- Takes the pull of a bench vise's lead screw into the vise body.
- Datum: centre of a Ø22 hole in the body's flat floor; distances in mm along the screw, rearward positive.
- Floor: flat from -27 to 43. An Ø11 hole at 32 admits an M10 screw from below, which stands 14 above the floor.
- Lead screw: Tr18 x 4, right-hand, axis 25 above the floor. With the jaws closed its thread starts at -32 and ends at 144; the jaws open 130, and the screw moves forward with them.
- The moving slide passes over the nut as a channel 40 wide, its ceiling 49 above the floor, with R16 corners.
- Load: 12 kN forward along the screw. The nut must not turn, tip or creep.
- Some oil, filings, years of daily use; 3,000 a year.

Friction under one M10, about 27 kN x 0.15 = 4 kN, cannot hold 12 kN. So the nut has a peg, 21.8 mm across and 15 long, that stands in the floor's hole and carries the pull at about 32 MPa in shear.

The pull acts above the floor and tries to lift the rear. A heel, 14 mm high and tapped M10, takes the screw 54 mm behind the nut's front edge. The lift there is 12 kN x 32.5 / 54 = 7.2 kN, well under the preload.

The barrel is 44 mm long, about ten working turns, so the flanks see some 12 MPa. With the jaws fully open the screw ends 8 mm short of the barrel's rear; about eight turns then carry the pull, at 12 kN / (8 x pi x 16 x 2 mm²) = 15 MPa, still fair for a slow, oiled screw. The barrel is 32 mm wide, 4 mm clear of the channel on each side.

I choose ductile iron: it casts to shape, wears well against steel, and is tougher than grey iron at the peg's root. Sole and peg are milled first, then the through bore is threaded true to them.

CAD program (CadQuery, mm):

```python
"""Main nut. Along x from the middle of its front face."""

from math import radians, tan
import cadquery as cq

DRAFT, STOCK, EDGE_R, ROOT_R = 1, 2.5, 2, 3
PLAY, CHAMFER = 0.2, 0.5
WAY_BOTTOM = 62
NOSE_X, AXIS_Z = -134, 87
PITCH = 4
FLANK = 15
ROOT_FLAT = 1.4
NUT_BORE, NUT_ROOT_D, NUT_MOUTH = 14, 18.5, 19  # groove of the nut, class 7H
NUT_X, NUT_LONG, NUT_D, HEEL_LONG, HEEL_HIGH = -28, 44, 32, 21, 14
PEG_D, PEG_LONG = 22, 15  # the nut's peg puts the screw's pull into the solid floor
CAP_D = 10
NUT_RISE, PEG_AT, CAP_AT = AXIS_Z - WAY_BOTTOM, NUT_LONG / 2, NUT_LONG + CAP_D
HANDLE_LEAN = 10


def slope(degrees):
    return tan(radians(degrees))


def thread_turn(root_d, to_d):
    """One turn of a trapezoidal groove about z, widening from its root toward to_d."""
    flat, wide = ROOT_FLAT / 2, (ROOT_FLAT + abs(to_d - root_d) * slope(FLANK)) / 2
    corners = [(root_d / 2, -flat), (to_d / 2, -wide), (to_d / 2, wide), (root_d / 2, flat)]
    helix = cq.Wire.makeHelix(PITCH, PITCH, root_d / 2)
    return cq.Workplane("XZ").polyline(corners).close().sweep(helix, isFrenet=True).solids().val()


def nut_casting():
    # Barrel and heel of the nut, with stock on front and sole
    sole, heel, end = -NUT_RISE - STOCK, HEEL_HIGH - NUT_RISE, NUT_LONG + HEEL_LONG
    side = (
        cq.Workplane("XZ")
        .moveTo(-STOCK, sole)
        .lineTo(end, sole)
        .lineTo(end, heel - EDGE_R)
        .tangentArcPoint((-EDGE_R, EDGE_R))
        .lineTo(NUT_LONG + ROOT_R, heel)
        .tangentArcPoint((-ROOT_R, ROOT_R))
        .lineTo(NUT_LONG, NUT_D)
        .lineTo(-STOCK, NUT_D)
        .close()
        .extrude(NUT_D, taper=DRAFT)
    )
    return (
        cq.Workplane("YZ")
        .moveTo(-NUT_D / 2, -NUT_D)
        .lineTo(NUT_D / 2, -NUT_D)
        .lineTo(NUT_D / 2, 0)
        .threePointArc((0, NUT_D / 2), (-NUT_D / 2, 0))
        .close()
        .extrude(end + 1, both=True)
        .intersect(side)
        # the fillet runs on along the tangent neighbours of this edge
        .edges(cq.selectors.NearestToPointSelector((NUT_LONG, -NUT_D / 2, -4)))
        .fillet(1.5)
        .mirror("XZ", union=True)
    )


phase = (NOSE_X - NUT_X + PITCH / 2 - PITCH * HANDLE_LEAN / 360) % PITCH
turn = thread_turn(NUT_ROOT_D, NUT_BORE - 1)
bore, sink = NUT_BORE / 2, (NUT_MOUTH - NUT_BORE) / 2

# Front and sole machined flat
machined = cq.Workplane("XY", origin=(0, 0, -NUT_RISE)).box(
    NUT_LONG + HEEL_LONG + 1, 2 * NUT_D, 2 * NUT_D, centered=(False, True, False)
)
peg = (
    cq.Workplane("XY", origin=(PEG_AT, 0, -NUT_RISE))
    .circle((PEG_D - PLAY) / 2)
    .extrude(-PEG_LONG)
    .faces("<Z")
    .edges()
    .chamfer(CHAMFER)
)
cap_hole = cq.Workplane("XY", origin=(CAP_AT, 0, -NUT_RISE - 1)).circle(CAP_D / 2).extrude(NUT_RISE + 1)
bore_cut = (
    cq.Workplane("XZ")
    .polyline([
        (-bore, 0), (-CHAMFER, bore + sink + CHAMFER), (sink, bore),
        (NUT_LONG - sink, bore), (NUT_LONG + CHAMFER, bore + sink + CHAMFER),
        (CAP_AT, bore + sink + CHAMFER), (CAP_AT, 0),
    ])
    .close()
    .revolve(360, (0, 0, 0), (1, 0, 0))
)
thread = cq.Workplane("XY").newObject([
    turn.moved(cq.Location(cq.Vector(phase + x, 0, 0), cq.Vector(0, 1, 0), 90))
    for x in range(-2 * PITCH, NUT_LONG + PITCH, PITCH)
])

nut = nut_casting().intersect(machined).union(peg).cut(cap_hole).cut(bore_cut).cut(thread)

result = nut
```
